A camera housing swings ±135 degrees between two cheeks, in sewage at up to 1 bar. On the left, its pivot must also let a 2 mm cable through. That pivot is your part.

Measure outward from the housing's middle plane. The housing's wall, aluminium, lies between 19 and 24 and has a 13 mm bore; the pivot must sit tight in it. The cheek holds a two-lip seal, 14 x 20 x 4, from 24.3, and a ball bearing, 12 x 18 x 4, from 29.5 to 33.5. Nothing may stand out beyond 37. The cable runs in a plastic bush, 7 outside and 8 long, pushed in from the outer end. A knock on the camera can load the bearing with 100 N. One per camera, 150 a year.

A seal lip that rubs in gritty water soon wears a groove in soft metal. So I turn the pivot from 420 stainless, then harden and grind the 14 mm land under the seal, and grind the bearing's seat.

The inner end is 13.05, a press fit in the housing's bore, and the step to 14 seats against its wall. Sewage reaches the outer end of this seat, so the pivot is pressed in with retaining compound, which also seals it. Outside the seal's lips the land tapers at about 30 degrees to the bearing's 12, so the seal slides on without folding a lip. A circlip just beyond the bearing holds it. The circlip turns with the pivot, and its lugs reach 9.05 from the axis, right across the bearing's still outer ring; flush with the bearing, they would rub on it. So a shim ring, 12 x 14 x 0.2, goes in between and bears on the inner ring only. The groove runs from 33.7 to 34.8, and the pivot ends at 35.7. The bush's 1 mm flange then ends at 36.7, still within 37.

A 7 mm bore goes right through for the bush and cable. It is flared at the inner end, so the cable meets no sharp edge where it bends into the housing. That leaves 2.5 mm of wall at the bearing. The 100 N knock, 7.5 from the housing's wall, gives only about 4 MPa there.

The part in CadQuery (millimetres):

```python
"""Cable trunnion."""

import cadquery as cq

SHAFT_CLIP = {12: (11.5, 1, 1.8, 3.3), 30: (28.6, 1.5, 3.5, 5)}  # DIN 471: groove, thickness, back, lugs
BEARING = {"6001": (12, 28, 8), "6901": (12, 24, 6), "6902": (15, 28, 7), "6701": (12, 18, 4), "6806": (30, 42, 7)}
TURNED_PRESS_FIT = 0.05
TRUNNION_D = 14
TRUNNION_PRESS_D = 13
TRUNNION_SHOULDER = 24
SWING_BEARING = 29.5
TRUNNION_LEAD = 1.7
SWING_BEARING_TO = SWING_BEARING + BEARING["6701"][2]
SHELL_ROOM = (38, 66, 10)


def turned(profile, bore=()):
    """The half section of a turned piece. profile and bore are (diameter, z) from the lower end to the upper."""
    inside = bore[::-1] or [(0, profile[-1][1]), (0, profile[0][1])]
    return cq.Workplane("XZ").polyline([(d / 2, z) for d, z in [*profile, *inside]]).close()


def step(d, z0, z1, lead0=0, lead1=0):
    """A length of one diameter, with a chamfer at either end (negative in a bore)."""
    start = [(d - 2 * lead0, z0), (d, z0 + abs(lead0))] if lead0 else [(d, z0)]
    return start + ([(d, z1 - abs(lead1)), (d - 2 * lead1, z1)] if lead1 else [(d, z1)])


TRUNNION_FROM = SHELL_ROOM[0] / 2
CLIP_SHIM_T = 0.2  # a shim ring on the bearing's inner ring keeps the circlip's lugs off the outer one
TRUNNION_END = SWING_BEARING_TO + CLIP_SHIM_T + 2
CABLE_BUSH = (5, 7, 8, 11)  # bore, outside, length and flange
CABLE_TRUNNION_BORE = step(CABLE_BUSH[1], TRUNNION_FROM, TRUNNION_END, -1.2, -0.3)


def trunnion_profile(outer_end, stock=0):
    """stock: what is left on the diameters of seal land and bearing seat, for grinding. The land begins with a taper of 30 degrees."""
    return [*step(TRUNNION_PRESS_D + TURNED_PRESS_FIT, TRUNNION_FROM, TRUNNION_SHOULDER, 0.4), *step(TRUNNION_D + stock, TRUNNION_SHOULDER, SWING_BEARING - TRUNNION_LEAD),
            *step(BEARING["6701"][0] + stock, SWING_BEARING, SWING_BEARING_TO), *outer_end]


def cable_trunnion_profile(stock=0):
    groove_d, thick = SHAFT_CLIP[12][:2]
    clip_from = SWING_BEARING_TO + CLIP_SHIM_T
    clip_to = clip_from + thick + 0.1
    return trunnion_profile([(BEARING["6701"][0] + stock, clip_from), *step(groove_d, clip_from, clip_to),
                             *step(BEARING["6701"][0] + stock, clip_to, TRUNNION_END, 0, 0.2)], stock)


result = turned(cable_trunnion_profile(), CABLE_TRUNNION_BORE).revolve(360, (0, 0, 0), (0, 1, 0))
```
